Joins a desk robot's arm to its servo, through the side wall. The same part must serve left and right; 60 a year.

Datum: shoulder axis at the wall's outer face, x outward.
- Wall: 2 thick, with a 14 hole that must be hidden.
- Bearing: greased bore of 13, from x -11.7 to -2.5.
- Servo shaft: ends at x -9, tapped M2. On its spline sits a nylon double horn, arms trimmed to 10 x 4, boss 7.2 across, outer face at x -7.8. An M2 x 6 screw, driven from outside, clamps it.
- Upper arm: a block 21 deep, 20 long and 8.4 thick. Its inner face crosses the axis at x 4.8 and leans 9°, lower end outward. It comes off with one 2 x 8 screw from behind, 3.8 outside that face.
- Loads: 0.18 N m about the axis; 30 N inward on the arm, 38.5 below it.
- Turns through 170°, indoors.

Three jobs lie in line along the axis. Inside is a neck 12.8 across, which runs in the bore with 0.2 mm of play. Its end has a pocket 3.5 deep for the horn, 0.2 larger than the horn's arms so that epoxy can bed it without backlash. A 1.6 mm web takes the horn screw's head.

At the wall sits a wedge of 15 x 17.5, 0.8 mm clear. It is 2.6 thick at the top and 5.4 at the bottom, which gives the 9° lean, and it covers the hole.

Outside is a peg of 12.5 x 8 x 6.4, whose flats carry the torque. The grip's 1,155 N mm gives it 1,155 / 128 = 9 MPa. The horn screw is reached through the peg, and the arm then hides it. Both ends of the peg have a screw pilot, so one hub fits either side.

It is printed solid in PLA, standing on its neck to keep that round. The bending stress therefore crosses the layers, one more reason to keep it low.

The model, in FreeCAD:

```python
"""Shoulder hub. The wedge that leans the arm out. x = 0 on the face toward the wall; the neck is the shoulder's journal and takes the horn, the peg the upper arm."""

import math
import FreeCAD as App
import Part
from FreeCAD import Vector

WIDTH = 80
PLAY = 0.2
LEAD_IN = 0.5
SMALL_PILOT = 1.6
LEAN = 9
HUB_GAP, HUB_D, HUB_H, HUB_T, HUB_R = 0.8, 15, 17.5, 4, 1.5  # HUB_T: on the axis
JOURNAL_BORE, JOURNAL_PLAY, JOURNAL_EDGE = 13, 0.2, 0.3  # the hub's neck runs greased in the bearing's reamed bore
NECK_D = JOURNAL_BORE - JOURNAL_PLAY
HUB_WEB = 1.6
PEG_W, PEG_H, PEG_L = 12.5, 8, 6.4
ARM_SCREW_AT = 3.8
GLUE_GAP = 0.2
HUB_X = WIDTH / 2 + HUB_GAP
lean = math.radians(LEAN)
ARM_SEAT = App.Placement(
    Vector(HUB_T, 0, 0),
    App.Rotation(
        Vector(0, 1, 0),
        Vector(-math.sin(lean), 0, math.cos(lean)),
        Vector(math.cos(lean), 0, math.sin(lean)),
        "ZXY",
    ),
)  # the hub's leaning face
SERVO_UP = 6.8
SERVO_DOWN = 15.9
COLLAR_H = 4
SPLINE_H = 3
HORN_CAP = 1.2
HORN_W = 4
HORN_SPAN = 10
HORN_R = 1
HORN_SCREW_D = 2
HORN_SEAT = 7.3
SPLINE_TOP = SERVO_UP + COLLAR_H + SPLINE_H
SERVO_GAP = 2.6  # between the two cases, which stand back to back
EAR_X = SERVO_GAP / 2 + SERVO_DOWN
HORN_X = EAR_X + SPLINE_TOP + HORN_CAP
NECK_END_PLAY = 0.4
JOURNAL_X = EAR_X + SERVO_UP + COLLAR_H + JOURNAL_EDGE
NECK_X = JOURNAL_X + NECK_END_PLAY


def arm_screw_seat(side, grip):
    """On the arm screw's axis, grip behind the peg, z toward the back; in the coordinates of ARM_SEAT."""
    return App.Placement(
        Vector(side * (PEG_W / 2 + grip), 0, ARM_SCREW_AT),
        App.Rotation(Vector(0, 1, 0), 90 * side),
    )


def rounded_block(x, length, width, height, radius):
    """Block along x from the given x, centred on the axis, its long edges rounded."""
    block = Part.makeBox(length, width, height, Vector(x, -width / 2, -height / 2))
    return block.makeFillet(radius, [e for e in block.Edges if e.BoundBox.XLength > length / 2])


horn_top = HORN_X - HUB_X
neck_end = NECK_X - HUB_X
hub = rounded_block(0, 2 * HUB_T, HUB_D, HUB_H, HUB_R)
beyond = Part.makeBox(2 * HUB_D, 2 * HUB_H, 4 * HUB_T, Vector(-HUB_D, -HUB_H, 0))
hub = hub.cut(beyond.transformed(ARM_SEAT.toMatrix()))

# peg, with the arm screw's pilot in both ends so that the hub serves either side
peg = Part.makeBox(PEG_W, PEG_H, PEG_L, Vector(-PEG_W / 2, -PEG_H / 2, 0))
peg = peg.makeChamfer(LEAD_IN, [e for e in peg.Edges if e.CenterOfMass.z > PEG_L - 0.01])
down = Vector(0, 0, -1)
pilot = Part.makeCylinder(SMALL_PILOT / 2, PEG_W / 2, Vector(0, 0, 0), down)
sink = Part.makeCone(SMALL_PILOT / 2 + 0.2, SMALL_PILOT / 2, 0.2, Vector(0, 0, 0), down)
for side in (1, -1):
    seat = arm_screw_seat(side, 0).toMatrix()
    peg = peg.cut(pilot.transformed(seat)).cut(sink.transformed(seat))
hub = hub.fuse(peg.transformed(ARM_SEAT.toMatrix()))

# neck with the pocket in which the horn is bedded, and the horn screw's seat
along = Vector(1, 0, 0)
neck = Part.makeCylinder(NECK_D / 2, -neck_end, Vector(neck_end, 0, 0), along)
neck = neck.makeChamfer(JOURNAL_EDGE, [e for e in neck.Edges if e.CenterOfMass.x < neck_end + 0.01])
hub = hub.fuse(neck).removeSplitter()
pocket_depth = horn_top - neck_end
pocket = rounded_block(neck_end, pocket_depth, HORN_SPAN + GLUE_GAP, HORN_W + GLUE_GAP, HORN_R)
pocket = pocket.fuse(Part.makeCylinder(HORN_SEAT / 2, pocket_depth, Vector(neck_end, 0, 0), along))
hub = hub.cut(pocket.removeSplitter())
mouth = HUB_T + PEG_L + 1
screw_seat = horn_top + HUB_WEB
hub = hub.cut(Part.makeCylinder(HORN_SCREW_D + 0.3, mouth - screw_seat, Vector(screw_seat, 0, 0), along))
hub = hub.cut(Part.makeCylinder(HORN_SCREW_D / 2 + PLAY, mouth - neck_end, Vector(neck_end, 0, 0), along))

result = hub.removeSplitter()
Part.show(result)
```
